Aerials lie in two slots of a drive-over deck. Design what holds them from below. Datum: x back from midships, y inward from the centre line of a 12 mm wide rib, whose top is 20 mm below the deck and has notches, at least 14 mm deep, at x 138 to 152 and 244 to 272.

- Deck slots, 28 wide: x -10 to 280 at y 38; x 0 to 238 at y -37
- Rod aerials, M6 stud, 27 high when folded: (14, 38), (24, -37); aerial socket, M6: (60, -44)
- Charge socket, M16, 18 high: (250, 38)
- Whips, M10 studs from above, nuts below: (258, 5), (258, -37)
- M5 deck screws, entering 12: (-20, 12), (-20, -45), (130, 0)

The M6 and M16 studs are 12 long and need room for a nut. The 8 mm deck between the slots must pass a 15 kN tyre load, 200 mm long, down to the rib. Metal near the rods spoils their signal. Room: x -62 to 322, y -85 to 59. Rain falls in. 20 a year.

Rain, radio and a tyre's weight all point to a solid plastic block. I mill it from acetal plate, 326 x 116 x 26 mm, and leave it 20 mm thick over the rib, so it fills the height between deck and rib.

Two pockets match the deck's slots. They are 22 mm deep and leave a 4 mm floor, which lets the 12 mm studs pass with 8 mm left for their nuts. The charge socket, 18 mm high, ends below the deck's top. So do the rod aerials, by 3 mm: they are 27 mm high in a depth of 30 mm. A block 20 mm thick throughout would give them only 24 mm, and they would stand 3 mm proud, where a tyre would break them. So each pocket has a box with 4 mm walls that hangs 6 mm below the rib's top, at least 13 mm to the side of the rib. Over the rib and round the whips the block stays 20 mm thick.

Between the pockets 47 mm stays solid, right over the rib. Under a tyre's 200 mm the two notches leave at least 158 x 12 mm of rib, so its 15 kN is 7.9 MPa at most, and the block shortens by less than 0.06 mm.

The whips' 11 mm holes go through 20 mm of solid material, so their nuts clamp deck and block together. Three M5 threads, 14 mm deep, hold the block to the deck. Each pocket has a 6.6 mm drain in its middle. The pocket corners have 7 mm radii, which a stout cutter can follow.

CAD program (FreeCAD, mm):

```python
"""Antenna trough. x is the brief's, y is the brief's less 410, and z is up from the rib's top, on which the block lies."""

import FreeCAD as App
import Part
from FreeCAD import Vector

SLOT_W = 28
SLOTS = [(-10, 280, -372), (0, 238, -447)]  # from x, to x, at y
WHIPS = [(258, -405), (258, -447)]
TROUGH = (-30, 296, -470, -354)
TROUGH_H, TROUGH_FLOOR = 20, 4
POCKET_SINK = 6  # the pockets' boxes hang so far below the rib's top, to keep the folded rods under the deck's top
POCKET_Z = TROUGH_FLOOR - POCKET_SINK
TROUGH_SCREWS = [(-20, -398), (-20, -455), (130, -410)]
FOLDED_AT = [(x0 + 24, y) for x0, _, y in SLOTS]
FIN_SOCKET = (SLOTS[1][0] + 60, SLOTS[1][2] - 7)
CHARGE_AT, CHARGE_D = (SLOTS[0][1] - 30, SLOTS[0][2]), 16
PITCH = {3: 0.5, 4: 0.7, 5: 0.8, 6: 1, 8: 1.25, 10: 1.5, 12: 1.75}
CLEAR = {3: 3.4, 4: 4.5, 5: 5.5, 6: 6.6, 8: 9, 10: 11, 12: 13.5}
DOWN = Vector(0, 0, -1)


def bore(shape, holes):
    """Cuts these holes, each (at, d, depth, kind), down into the shape."""
    for at, d, depth, kind in holes:
        shape = shape.cut(Part.makeCylinder(d / 2, depth, Vector(*at), DOWN))
        if kind == "tap":
            shape = shape.cut(Part.makeCylinder((d - PITCH[d]) / 2, depth + 3 * PITCH[d], Vector(*at), DOWN))
    return shape


def rounded_box(x0, x1, y0, y1, z, height, radius):
    """A box with rounded upright edges."""
    box = Part.makeBox(x1 - x0, y1 - y0, height, Vector(x0, y0, z))
    return box.makeFillet(radius, [e for e in box.Edges if e.BoundBox.ZLength > height / 2])


TROUGH_HOLES = [((x, y, TROUGH_H), 5, 14, "tap") for x, y in TROUGH_SCREWS]
TROUGH_HOLES += [((x, y, TROUGH_H), CLEAR[10], TROUGH_H, "drill") for x, y in WHIPS]
TROUGH_HOLES += [((x, y, POCKET_Z), CLEAR[6], TROUGH_FLOOR, "drill") for x, y in (*FOLDED_AT, FIN_SOCKET)]
TROUGH_HOLES += [((*CHARGE_AT, POCKET_Z), CHARGE_D + 0.5, TROUGH_FLOOR, "drill")]
TROUGH_HOLES += [(((x0 + x1) / 2, y, POCKET_Z), CLEAR[6], TROUGH_FLOOR, "drill") for x0, x1, y in SLOTS]  # drains

trough = rounded_box(*TROUGH, 0, TROUGH_H, 6)
boxes = []  # the boxes, one on each side of the rib
pockets = []
for start, stop, y in SLOTS:
    half = SLOT_W / 2
    boxes.append(rounded_box(start - TROUGH_FLOOR, stop + TROUGH_FLOOR, y - half - TROUGH_FLOOR,
                             y + half + TROUGH_FLOOR, -POCKET_SINK, POCKET_SINK, 7 + TROUGH_FLOOR))
    pockets.append(rounded_box(start, stop, y - half, y + half, POCKET_Z, TROUGH_H + POCKET_SINK, 7))
trough = trough.multiFuse(boxes).removeSplitter()
trough = trough.cut(pockets)
trough = bore(trough, TROUGH_HOLES)

result = trough.removeSplitter()
Part.show(result)
```
